Output ring of a robot joint: it runs on crossed rollers and ties gear cup to driven link. Heights run from its front face.

- 38 rollers, 4 mm thick, cross on a 48.8 mm circle at 5.7 mm, inside a 49.6 mm bore. Preload is 0.003 mm.
- A seal lip runs on 48 mm diameter, from 0.2 to 2.7 mm.
- Front flange: 15.98 mm pilot 1.5 mm deep; four M3 at radius 12.5, from 45°; 3 mm dowels at 90° and 270°.
- Link: twelve M4 at radius 18, from 0°, reaching 5 mm in; four 3 mm dowels between, from 15°.
- Gear cup behind: 30.99 mm pilot, on a 0.15 mm friction shim seated at 6.65 mm; eight M4 at radius 12.5, from 22.5°; 3 mm dowels at 0° and 180°.
- Cable tube: 11.04 mm press seat, and a 14 mm collar from 1.6 to 2.4 mm.
- Torque 180 N m, tilting moment 180 N m.
- 2,000 a year.

Rollers need a hard track, while 24 threaded holes need soft steel. The ring is 100Cr6, turned from bar and tapped soft. Only its groove is then induction hardened, 1.2 mm deep. That matters at the link's M4 holes, whose outer edge is 1.4 mm from the relief at the groove's bottom.

At 180 N m of tilt the worst roller presses with 4 × 180 / (0.0488 × 19) / sin 45° = 1.1 kN, about 2,700 MPa on the flank.

The ring is one piece with a full V groove, so the rollers' other track must open for assembly. Groove, seal land and the seats for cup and tube are ground in one holding, which keeps gear and bearing on one axis.

The link's holes are blind, 7 mm deep, so they don't open the grease room. The ring is 8.8 mm high.

The part in build123d (millimetres):

```python
"""Inner ring. Its front face lies at z = 3.5, and the gear cup's side is up."""

from math import dist, sqrt
from build123d import *

RING_Z = 3.5
SEAM, LEAD = 0.15, 0.3  # edge breaks at seams, lead-ins at fits
THREADS = {1.6: (0.35, 1.25, 1.8), 2: (0.4, 1.6, 2.2), 3: (0.5, 2.5, 3.4), 4: (0.7, 3.3, 4.5)}
OUTPUT_N, OUTPUT_R, OUTPUT_THREAD, OUTPUT_DEPTH = 12, 18, 5.9, 7  # M4, through the flange into the inner ring; the link's screws reach 5 into the ring at most
LINK_PIN_N, LINK_PIN_A, LINK_PIN_DEPTH = 4, 15, 5  # 3 H7 between them, for the link's dowels
HUB_R = 12.5  # one circle for the cup's screws, the dowels and the flange's screws
CUP_SCREW_N, CUP_SCREW_A = 8, 22.5
DOWEL_D = 3
DOWEL_DEPTH = 4
CUP_DOWELS, FLANGE_DOWELS = (0, 180), (90, 270)
FLANGE_SCREW_N = 4
FLANGE_SCREW_A = 45
HUB_D = 16
RACE_R, RACE_Z, RACE_TOP = 24.4, 9.2, 12.3
ROLLER_D = 4
PRELOAD = 0.003  # the flanks are ground this much closer than a roller is thick; the rollers' grade is picked by the running torque
VEE = (ROLLER_D - PRELOAD) / sqrt(2)  # a roller's middle to each groove's bottom
INNER_D = 48
RELIEF_W, RELIEF_R = 1, 21.4
RACE_CORNER = 0.5
CUP_PILOT_D, CUP_PILOT_TOP, CUP_ROOM_D, HUB_CORNER = 31, 11.3, 35, 0.8
CUP_Z = 10.3
SHIM_T = 0.15
CUP_SEAT_Z = CUP_Z - SHIM_T
TUBE_SEAT_D = 11
TUBE_COLLAR = (5.1, 5.9)


def spaced(count, first=0):
    return [first + 360 * k / count for k in range(count)]


def ring_of(r, z, angles, down=False):
    """Places on a bolt circle, with their z up or down."""
    return [Rot(Z=a) * Pos(r, 0, z) * Rot(X=180 * down) for a in angles]


def half_section(*corners):
    """A turned outline through (radius, height) or (radius, height, chamfer)."""
    points = []
    for before, corner, after in zip(corners[-1:] + corners[:-1], corners, corners[1:] + corners[:1]):
        here = corner[:2]
        for other in (before[:2], after[:2]) if len(corner) > 2 else ():
            share = corner[2] / dist(here, other)
            points.append(tuple(p + (q - p) * share for p, q in zip(here, other)))
        if len(corner) == 2:
            points.append(here)
    return Plane.XZ * Face(Wire.make_polygon(points))


def rounded(outline, *corners):
    """A turned outline with its corners at (radius, height, fillet) rounded."""
    for r, z, radius in corners:
        outline = outline.fillet_2d(radius, [outline.vertices().sort_by_distance((r, 0, z))[0]])
    return outline


def tapped(size, thread, depth):
    """A blind tapped hole under z = 0, to subtract."""
    core = THREADS[size][1] / 2
    return Solid.revolve(half_section((0, 1), (size / 2, 1), (size / 2, -thread), (core, -thread), (core, -depth), (0, -depth)), 360, Axis.Z)


CUP_ANGLES, FLANGE_ANGLES = spaced(CUP_SCREW_N, CUP_SCREW_A), spaced(FLANGE_SCREW_N, FLANGE_SCREW_A)
LINK_PIN_ANGLES = spaced(LINK_PIN_N, LINK_PIN_A)


def inner_ring_section(stock=0):
    """The seal's land, the inner groove, and the seats of cup, tube and flange. stock: what is left for grinding."""
    rim, vee, relief = INNER_D / 2 + stock, VEE - stock * sqrt(2), RELIEF_W / 2
    mouth, foot = vee - RACE_R + rim, RACE_R - vee + relief
    pilot, floor, seat = CUP_PILOT_D / 2 - stock, CUP_SEAT_Z + stock, TUBE_SEAT_D / 2 - stock
    recess = HUB_D / 2 - stock
    outline = half_section(
        (recess, RING_Z, LEAD + stock), (rim, RING_Z, LEAD + stock), (rim, RACE_Z - mouth), (foot, RACE_Z - relief), (RELIEF_R, RACE_Z - relief),
        (RELIEF_R, RACE_Z + relief), (foot, RACE_Z + relief), (rim, RACE_Z + mouth), (rim, RACE_TOP, SEAM + stock), (CUP_ROOM_D / 2, RACE_TOP, SEAM),
        (CUP_ROOM_D / 2, CUP_PILOT_TOP), (pilot, CUP_PILOT_TOP, SEAM + stock), (pilot, floor), (seat, floor, LEAD), (seat, TUBE_COLLAR[1], LEAD + stock), (recess, TUBE_COLLAR[1]))
    return rounded(outline, (recess, TUBE_COLLAR[1], HUB_CORNER), (pilot, floor, LEAD), (CUP_ROOM_D / 2, CUP_PILOT_TOP, RACE_CORNER))


with BuildPart() as part:
    revolve(inner_ring_section(), Axis.Z)
    with Locations(ring_of(OUTPUT_R, RING_Z, spaced(OUTPUT_N), down=True)):
        add(tapped(4, OUTPUT_THREAD, OUTPUT_DEPTH), mode=Mode.SUBTRACT)
    with Locations(ring_of(OUTPUT_R, RING_Z, LINK_PIN_ANGLES, down=True)):
        Hole(DOWEL_D / 2, LINK_PIN_DEPTH)
    with Locations(ring_of(HUB_R, CUP_SEAT_Z, CUP_ANGLES)):
        Hole(4 / 2)
    with Locations(ring_of(HUB_R, CUP_SEAT_Z, FLANGE_ANGLES)):
        Hole(3 / 2)
    with Locations(ring_of(HUB_R, CUP_SEAT_Z, CUP_DOWELS) + ring_of(HUB_R, RING_Z, FLANGE_DOWELS, down=True)):
        Hole(DOWEL_D / 2, DOWEL_DEPTH)

result = part.part
```
